Needed: 5,000 a year of a one-piece barrier that shuts a valve seat and keeps hot acid at up to 7 bar out of the mechanism above. Taking the top of the body's lip as zero, the lip is a flat ring 35 to 39 mm in diameter with a flank 1.5 mm deep, and a retainer with a 44.6 mm skirt bore clamps from 1.1 mm above it, on a land 35.6 to 38 mm across; outside that land a 38 x 2.5 mm O-ring, in a groove with its roof 3.2 mm above zero, presses the rim down toward a ledge at the flank's foot; the seat, 10 mm bore and 13.6 mm outside, lies 3 mm below. A stem with a 14 mm end face and an M6 thread, starting 3.5 mm up and ending 13.5 mm up its hole, moves the middle 3 mm without turning, with that face 1.4 mm above zero at mid-stroke; curved supports behind leave room to 3.8 mm above zero at 13 mm radius.

It has to flex, seal and resist acid, so I use modified PTFE. PTFE does not flow like a melt, so it is turned from sintered rod in two chuckings, the second with the web backed.

The web spans 10.5 mm from the 14 mm poppet to the rim. It is cut at mid-stroke, so it moves only 1.5 mm each way, and as a shallow arch it has length to spare. It thins from 0.65 mm at the poppet to 0.45 mm, with 0.8 mm radii at the roots.

The rim is 1.4 mm thick in a 1.1 mm gap, so it starts under load. That load will creep away, so a tongue reaches down round the lip, wedged by 0.1 mm radially on the flank and 0.05 mm in the skirt; pressure tightens it. An M6 stud 11.5 mm long joins the stem. The strain at the web's outer root needs a cycle test.

The model, in OpenSCAD:

```openscad
// Diaphragm.

$fn = 128;

CHAMBER_R = 17.5;
SEAT_Z = 33;
RIM_Z = 36;
LIP_R = 19.5;
LIP_H = 1.5;
RIM_R = 22.25;
LIFT = 1.5;
POPPET_R = 7;
POPPET_L = RIM_Z - SEAT_Z - LIFT;
RIM_T = 1.4;
TONGUE_LEAD = 0.3;
TONGUE_TIP = 0.6;  // the rim O-ring pushes the tongue home on the ledge
TONGUE_GRIP = 0.1;  // the tongue is wedged between the lip's flank and the retainer's skirt, and seals there however the rim settles
HOOK_R = LIP_R - TONGUE_GRIP;
EDGE_R = RIM_R + TONGUE_GRIP;
WEB_T = 0.55;
WEB_TAPER = 0.15;
WEB_ROOT = 0.8;
ARCH_R = 8.2;
ARCH_X = (POPPET_R + CHAMBER_R) / 2;
ARCH_H = ARCH_R - sqrt(pow(ARCH_R, 2) - pow(ARCH_X - POPPET_R, 2));
STUD_D = 6;
STUD_L = 11.5;

// points of an arc from angle a up to, but without, angle b
function arc(centre, r, a, b) =
    let (n = ceil(abs(b - a) / 360 * $fn))
    [for (i = [0 : n - 1])
        let (t = a + (b - a) * i / n)
        centre + r * [cos(t), sin(t)]];

module section() {
    stud = STUD_D / 2;
    top = RIM_T + STUD_L;
    tip = HOOK_R + TONGUE_LEAD;

    // the web is a shallow arch, thickest at the poppet, where the pull is greatest
    arch_y = RIM_T + ARCH_H - ARCH_R;
    under_x = ARCH_X + WEB_TAPER;
    under_r = ARCH_R - WEB_T;

    // root fillets under the web, against the poppet and the rim
    in_x = POPPET_R + WEB_ROOT;
    in_dy = sqrt(pow(under_r - WEB_ROOT, 2) - pow(in_x - under_x, 2));
    in_a = atan2(in_dy, in_x - under_x);
    out_x = CHAMBER_R - WEB_ROOT;
    out_dy = sqrt(pow(under_r - WEB_ROOT, 2) - pow(out_x - under_x, 2));
    out_a = atan2(out_dy, out_x - under_x);

    // root fillets on top of the web
    root_y = RIM_T + WEB_ROOT;
    root_dx = sqrt(pow(ARCH_R + WEB_ROOT, 2) - pow(root_y - arch_y, 2));
    root_a = atan2(root_y - arch_y, root_dx);

    polygon(concat(
        [[0, -POPPET_L], [POPPET_R, -POPPET_L]],
        arc([in_x, arch_y + in_dy], WEB_ROOT, 180, in_a),
        arc([under_x, arch_y], under_r, in_a, out_a),
        arc([out_x, arch_y + out_dy], WEB_ROOT, out_a, 0),
        [[CHAMBER_R, arch_y + out_dy], [CHAMBER_R, 0]],
        // the rim's tongue hooks round the body's lip
        [[HOOK_R, 0], [HOOK_R, TONGUE_LEAD - LIP_H], [tip, -LIP_H],
         [tip + TONGUE_TIP, -LIP_H], [EDGE_R, TONGUE_LEAD - LIP_H], [EDGE_R, RIM_T]],
        arc([ARCH_X + root_dx, root_y], WEB_ROOT, 270, 180 + root_a),
        arc([ARCH_X, arch_y], ARCH_R, root_a, 180 - root_a),
        arc([ARCH_X - root_dx, root_y], WEB_ROOT, -root_a, -90),
        [[ARCH_X - root_dx, RIM_T], [stud, RIM_T], [stud, top - 0.7],
         [stud - 0.7, top], [0, top]]
    ));
}

module diaphragm() {
    rotate_extrude() section();
}

diaphragm();
```
